Two small wheels, side by side, carry the tail of a school robot and swivel as it turns. Please design the wheel. Its axle lies 13.2 mm above the floor and is a cross, 4.7 mm over arms 1.85 mm thick, which the wheel must grip and turn with. The wheel's inner face has to stay outside 3.7 mm from the middle of the block between the two. A beam passes overhead, 28.9 mm above the floor. The pair trails 8 mm behind its upright swivel and must scrub little when the robot turns on the spot. On a tilted floor one wheel may take the whole 8.3 N. Yearly need: 200,000.

An axle 13.2 mm up means a 26.4 mm wheel, which leaves 2.5 mm under the beam. Scrub decides the tread. The wheel is only 3.8 mm wide, and 1.2 mm radii on its edges leave a flat of 1.4 mm, so it turns nearly on a line.

I choose acetal: hard, slippery on the floor, and springy enough to grip the axle. It is moulded in two plates that part on the middle plane, so no slide is needed. Hub and rim have the full width, with a 1.6 mm web between them. Six 4 mm holes on a 15 mm circle lighten the web.

The cross hole is 0.1 mm free over the arms' tips, apart from two ribs that pinch one pair by 0.05 mm. With a hub this short, the grip has to come from these. Countersinks of 0.3 mm lead the axle in.

CAD program (build123d, mm):

```python
"""Caster wheel."""

from build123d import *

LEAD_IN = 0.3
AXLE_D = 4.7
AXLE_ARM = 1.85
CROSS_TIP_PLAY, CROSS_ARM_PLAY, CROSS_RIB_W = 0.1, 0.04, 0.6  # a cross hole is free on its axle, whose flanks carry the torque
BUSH_FIT = 0.05
CASTER_D = 26.4
CASTER_W = 3.8
CASTER_WEB = 1.6


def outline(*corners):
    """A polygon; a third number rounds that corner."""
    points = [c[:2] for c in corners]
    turn = sum(a[0] * b[1] - a[1] * b[0] for a, b in zip(points, points[1:] + points[:1]))
    with BuildSketch() as s:
        Polygon(*(points if turn > 0 else points[::-1]), align=None)
        for x, y, *r in corners:
            if r:
                fillet(s.vertices().sort_by_distance((x, y, 0))[0], r[0])
    return s.sketch


def turned(*profile):
    """An (r, z) profile revolved about Z."""
    with BuildPart() as p:
        revolve(Plane.XZ * outline(*profile), Axis.Z)
    return p.part


def both_ends(half):
    return [*half, *[(r, -z, *rest) for r, z, *rest in half[::-1] if z]]


def cross(d, arm):
    with BuildSketch() as s:
        Rectangle(d + 1, arm)
        Rectangle(arm, d + 1)
        Circle(d / 2, mode=Mode.INTERSECT)
    return s.sketch


def axle_seat(fit=None):
    """The section of a cross hole; with a fit, it has a rib at each end of one slot."""
    with BuildSketch() as s:
        add(cross(AXLE_D + CROSS_TIP_PLAY, AXLE_ARM + CROSS_ARM_PLAY))
        if fit:
            Rectangle(2 * AXLE_D, CROSS_RIB_W, mode=Mode.SUBTRACT)
            add(cross(AXLE_D - fit, AXLE_ARM))
    return s.sketch


def short_cross_hole(fit, length):
    """An axle hole through a thin hub, countersunk at both ends."""
    r, end = AXLE_D / 2 - 0.1, length / 2
    with BuildPart() as p:
        extrude(axle_seat(fit), length, both=True)
        for flip in (0, 180):
            add(Rot(flip, 0, 0) * turned((0, end - LEAD_IN), (r, end - LEAD_IN), (r + 2 * LEAD_IN, end + LEAD_IN), (0, end + LEAD_IN)))
    return p.part


r, w, web = CASTER_D / 2, CASTER_W / 2, CASTER_WEB / 2
with BuildPart() as p:
    add(turned(*both_ends([(0, w), (3.7, w), (3.9, web), (r - 2, web), (r - 1.8, w), (r, w, 1.2)])))
    add(short_cross_hole(BUSH_FIT, CASTER_W), mode=Mode.SUBTRACT)
    with PolarLocations(7.5, 6):
        Cylinder(2, CASTER_W, mode=Mode.SUBTRACT)

result = p.part
```
